Between the two compartments of a delivery robot's cabin lies one part that carries the upper compartment and the inner ends of four door shafts. Datum: the cabin's middle plane between the tiers; x across, y to the back.

The upper compartment stands at z = 1 with 10 kg in it, 322 mm wide, from y = −188 to 125. The lower one's roof is at z = −2. These are the sizes at their mouths, in front: both taper toward the back, where the upper one's underside is at z = 4 and the lower one's roof at z = −5. The upper one's back is screwed to the rear posts. Square posts, 20 mm, stand at (±178, −145) and (±178, 5), with M5 threads in their inner faces at z = −12. Door bushes need 10 mm reamed holes at (±186, −187). A rubber door seal 220 mm long, with a slot 2 mm wide and 8 mm deep, pushes onto the front edge at y = −209. A 0.95 kg battery, 92 mm wide, stands from y = 132 to 178, between rear posts whose inner faces are at x = ±50.

Indoors. 2,000 a year.

Only 3 mm are free between the compartments' mouths, and the seal's slot asks for a 2 mm edge, so this is a 2 mm sheet, laser cut and bent, in zinc-plated S355.

Each side folds down into a flange 170 mm long that lies against both posts. The screws go in sideways there, 12 mm below the middle plane, where the sheet itself leaves no room for them. The upper compartment bears on the sheet at its mouth, and behind on its screws, so the sheet takes about half of the 100 N. If only the 170 mm beside the posts carry an even 50 N over the 336 mm between the flanges, the sheet sags by about 1 mm with its ends free to turn. The screwed flanges lessen that, but the mouth lies 33 mm in front of them, which adds to it. Laden, the sheet may therefore touch the roof, which is 1 mm below it at the mouth and then shares the load.

Two ears, 17 mm wide, pass in front of the posts and carry the door bushes. Cut in one piece with the sheet, they hold the pivots at their distance without adjustment. A tongue 92 mm wide runs back under the battery as far as y = 175 and clears the rear posts by 4 mm a side.

CAD program (CadQuery, mm):

```python
"""Shelf. Here z = 0 is the sheet's underside, 1 mm below the cabin's middle plane."""

import cadquery as cq

WALL = 3
CLEAR = {3: 3.4, 4: 4.5, 5: 5.5, 6: 6.6, 8: 9}  # ISO 273
CABIN_FRONT = -215
DOOR_MID = 504
LINER = (316, 310, 242)
LINER_FRONT = -188
LINER_BACK = LINER_FRONT + LINER[1] + WALL
SHELF_T = 2
POST, SIDE_POST_X, SIDE_POST_Y, REAR_POST = 20, 178, (-145, 5), (60, 165)
POST_BACK = REAR_POST[1] + POST / 2
SHELF_SCREW_Z = DOOR_MID - 12
CABIN_BATTERY = (92, 46, 150)
PIVOT = (186, -187)
PIVOT_BUSH_D = 10

PIVOTS = [(-PIVOT[0], PIVOT[1]), PIVOT]
SHELF_FRONT = CABIN_FRONT + WALL + 3

t, face = SHELF_T, SIDE_POST_X - POST / 2
half, (y0, y1) = LINER[0] / 2, SIDE_POST_Y

shelf = (
    cq.Workplane("XY", origin=(0, (SHELF_FRONT + LINER_BACK) / 2, 0))
    .rect(2 * half, LINER_BACK - SHELF_FRONT)
    .extrude(t)
    .edges("|Z and <Y")
    .fillet(5)
    .edges("|Z and >Y")
    .fillet(30)
)

# tongue under the cabin battery
tongue = (
    cq.Workplane("XY", origin=(0, LINER_BACK, 0))
    .rect(CABIN_BATTERY[0], 2 * (POST_BACK - LINER_BACK))
    .extrude(t)
    .edges("|Z")
    .fillet(5)
)

# ears for the pivots
ears = cq.Workplane("XY", origin=(0, PIVOT[1], 0)).slot2D(2 * PIVOT[0] + 17, 17).extrude(t)
pivot_holes = cq.Workplane("XY").pushPoints(PIVOTS).circle(PIVOT_BUSH_D / 2).extrude(t)

# side flange, with a square bend of one thickness inside
flange = (
    cq.Workplane("XZ", origin=(0, y0 - POST / 2, 0))
    .moveTo(half, 0)
    .lineTo(face - 2 * t, 0)
    .tangentArcPoint((face - t, -t), relative=False)
    .lineTo(face - t, -19)
    .lineTo(face, -19)
    .lineTo(face, -t)
    .tangentArcPoint((face - 2 * t, t), relative=False)
    .lineTo(half, t)
    .close()
    .extrude(-(y1 - y0 + POST))
)

# screw holes to the side posts
screw_holes = (
    cq.Workplane("YZ")
    .pushPoints([(y, SHELF_SCREW_Z - DOOR_MID + t / 2) for y in SIDE_POST_Y])
    .circle(CLEAR[5] / 2)
    .extrude(SIDE_POST_X, both=True)
)

result = (
    shelf.union(tongue)
    .union(ears)
    .cut(pivot_holes)
    .union(flange)
    .union(flange.mirror("YZ"))
    .cut(screw_holes)
)
```
